Lower of two hinges, 375 mm apart, that carry an aircraft's left door of about 2.5 kg. No hinge may show outside. Datum: the pivot axis; x aft, y inboard, both square to it.

- Pivot: shoulder screw, 8 mm diameter, 20.25 mm between its faces.
- Door: front edge at x = 52. Its plastic inner face, which must not be drilled, lies at about y = −64 and is slightly curved.
- A fixed jamb flange laps the door's edge from inside, from x = 24 to 64, with its inner face at about y = −62.
- The door swings outward and forward through 60°. There the hinge must meet a fixed 5 mm pin centred at x 19.6, y −13.9.
- A 36 mm pillar stands at x −49, y 25.
- Load: 100 N where the hinge meets the door, in the plane of the swing.
- 20 a year.

The pivot is inside the cabin and the jamb stands between it and the door, so a straight arm would hit the jamb as the door opens. The hinge is therefore a gooseneck. Its curved part is an arc about the pivot, from 94 to 106 mm radius. The jamb's edge lies about 90 mm from the pivot, so the arc slides past it at every angle.

A 14 mm arm leads from the arc back to a 24 mm knuckle, bored 8.2 mm for the screw. The arm stands at 48°, so after 60° of swing its flank lies on the stop pin.

The foot is 4 mm thick and 64 mm long, follows the door's inner face and is glued to it, and starts at x = 73, clear of the jamb.

PA12 printed from powder makes the hook and the fitted foot in one piece. At the end of the arc 100 N acts at 140 mm on a 12 × 20 mm section: 14,000/480 = 29 MPa, below the 45 MPa or so at which PA12 fails. But a sharp inner corner between arc and arm would about double the stress there, to some 58 MPa, and the hinge might crack under its load. That corner is therefore rounded to a 10 mm radius, and the stress peaks at about 39 MPa.

The model, in CadQuery:

```python
"""Port lower hinge."""

import math
import cadquery as cq

CABIN = ((680, -930, 615, 240, 0.11, 0.03, 0), (720, -1090, 665, 315, 0.11, 0.03, 0), (830, -1205, 710, 365, 0.1, 0.03, 0), (985, -1240, 770, 405, 0.1, 0.03, 0),
         (1155, -1205, 795, 425, 0.1, 0.03, 0), (1335, -1105, 800, 430, 0.1, 0.02, 0), (1510, -1000, 775, 425, 0.1, 0.01, 0), (1690, -860, 730, 400, 0.1, 0, 0),
         (1850, -710, 665, 365, 0.1, 0, 0), (1975, -570, 590, 325, 0.1, 0, 0), (2050, -430, 480, 285, 0.06, 0, 0), (2110, -390, 400, 275, 0.03, 0, 0), (2185, -425, 425, 325, 0.02, 0, 0))
SKIN = 2
BOND = 0.18
LEAN = 21
PILLAR_Y = 325
PILLAR_AT = (-590, 1410)
HINGE_AFT = 49
HINGE_OUT = 25
HINGE_AT = -85
GOOSE_IN, GOOSE_OUT, GOOSE_ARM, GOOSE_W, GOOSE_ANGLE, GOOSE_FOOT, KNUCKLE_D = 94, 106, 14, 20, 48, (73, 103, 64, 4), 24
GOOSE_FILLET = 10  # in the inner corner between arc and arm, where the hinge is bent most
PIVOT_D = 8


def cos(angle):
    return math.cos(math.radians(angle))


def sin(angle):
    return math.sin(math.radians(angle))


def polar(r, angle):
    return cq.Vector(r * cos(angle), r * sin(angle), 0)


def blend(rows, v):
    """The row at v, 0 to 1, on the cubic B-spline that the rows steer."""
    rows = [[2 * a - b for a, b in zip(*rows[:2])], *rows, [2 * b - a for a, b in zip(*rows[-2:])]]
    k = max(0, min(int(v * (len(rows) - 3)), len(rows) - 4))
    t = v * (len(rows) - 3) - k
    weights = ((1 - t) ** 3, 3 * t**3 - 6 * t * t + 4, -3 * t**3 + 3 * t * t + 3 * t + 1, t**3)
    return [sum(w * value for w, value in zip(weights, column)) / 6 for column in zip(*rows[k:k + 4])]


def skin_point(rows, u, v):
    """The point of a shell at u, 0 to 1 round it from the tail, and v, 0 to 1 from its first row to its last."""
    z, nose, tail, half, full, flare, rake = blend(rows, v)
    c, s = cos(360 * u), sin(360 * u)
    r = 1 + full * (2 * c * s) ** 2
    x = (nose + tail) / 2 + (tail - nose) / 2 * r * c
    return cq.Vector(x, half * r * s * (1 + flare * r * c), z + rake * x)


def sunk_point(rows, u, v, depth):
    """The point so deep under the skin. The cabin's open rims stay in their plane."""
    p, step = skin_point(rows, u, v), 1e-4
    along, up = skin_point(rows, u + step, v) - p, skin_point(rows, u, v + step) - p
    q = p - along.cross(up).normalized() * depth
    rim = min(v, 1 - v)
    return q + up * ((p.z - q.z) / up.z * (1 - 12 * rim) ** 3) if rim < 1 / 12 else q


def hull(rows, depth=0, patches=8, spans=7):
    """The solid that lies so deep under the skin of these rows."""
    sections, count, levels = [], patches * spans, 2 * len(rows) + 11
    for level in range(levels):
        ring = [sunk_point(rows, (k + spans / 2) / count, level / (levels - 1), depth) for k in range(count)]

        def way(k):
            return ((ring[(k + 1) % count] - ring[k - 1]) * 8 - ring[(k + 2) % count] + ring[k - 2]) * (1 / 12)

        def patch(k, pace):
            return cq.Edge.makeSpline(
                [ring[(k + i) % count] for i in range(spans + 1)],
                tangents=[way(k) * (1 / pace), way((k + spans) % count) * (1 / pace)],
                parameters=[float(i * pace) for i in range(spans + 1)],
                scale=False,
            )

        sections.append(cq.Wire.assembleEdges([patch(k * spans, 1 + k % 2) for k in range(patches)]))
    return cq.Solid.makeLoft(sections)


PILLAR = cq.Plane(origin=(PILLAR_AT[0], 0, PILLAR_AT[1]), xDir=(cos(LEAN), 0, -sin(LEAN)), normal=(sin(LEAN), 0, cos(LEAN)))
HINGE = cq.Location(PILLAR) * cq.Location((HINGE_AFT, -PILLAR_Y - HINGE_OUT, HINGE_AT))
LINING = SKIN + BOND


def gooseneck():
    """It swings the door out past its jamb, and keeps the pivot inside the cabin."""
    here, middle = HINGE.inverse, (GOOSE_IN + GOOSE_OUT) / 2
    start, end, long, thick = GOOSE_FOOT
    low, high, cap = -70, GOOSE_ANGLE, (GOOSE_OUT - GOOSE_IN) / 2

    arc = (
        cq.Workplane("XY")
        .moveTo(GOOSE_IN * cos(low), GOOSE_IN * sin(low))
        .threePointArc(polar(GOOSE_IN, (low + high) / 2).toTuple()[:2], polar(GOOSE_IN, high).toTuple()[:2])
        .threePointArc((polar(middle, high) + polar(cap, high + 90)).toTuple()[:2], polar(GOOSE_OUT, high).toTuple()[:2])
        .threePointArc(polar(GOOSE_OUT, (low + high) / 2).toTuple()[:2], polar(GOOSE_OUT, low).toTuple()[:2])
        .threePointArc((polar(middle, low) + polar(cap, low - 90)).toTuple()[:2], polar(GOOSE_IN, low).toTuple()[:2])
        .close()
        .extrude(GOOSE_W)
    )
    arm = (
        cq.Workplane("XY")
        .box(middle, GOOSE_ARM, GOOSE_W, centered=(False, True, False))
        .rotate((0, 0, 0), (0, 0, 1), GOOSE_ANGLE)
    )
    knuckle = cq.Workplane("XY").circle(KNUCKLE_D / 2).extrude(GOOSE_W)
    pivot = cq.Workplane("XY").circle(PIVOT_D / 2 + 0.1).extrude(GOOSE_W)
    neck = (
        arc.union(arm)
        .union(knuckle)
        .edges("|Z")
        .filter(lambda e: e.Center().y > 0 and abs(math.hypot(e.Center().x, e.Center().y) - GOOSE_IN) < 0.1)
        .fillet(GOOSE_FILLET)
        .cut(pivot)
        .intersect(hull(CABIN, LINING + thick / 2).moved(here))
    )

    foot = (
        cq.Workplane("XY", origin=(start, -150, (GOOSE_W - long) / 2))
        .box(end - start, 150, long, centered=False)
        .intersect(hull(CABIN, LINING).moved(here))
        .cut(hull(CABIN, LINING + thick).moved(here))
    )
    return neck.union(foot)


result = gooseneck()
```
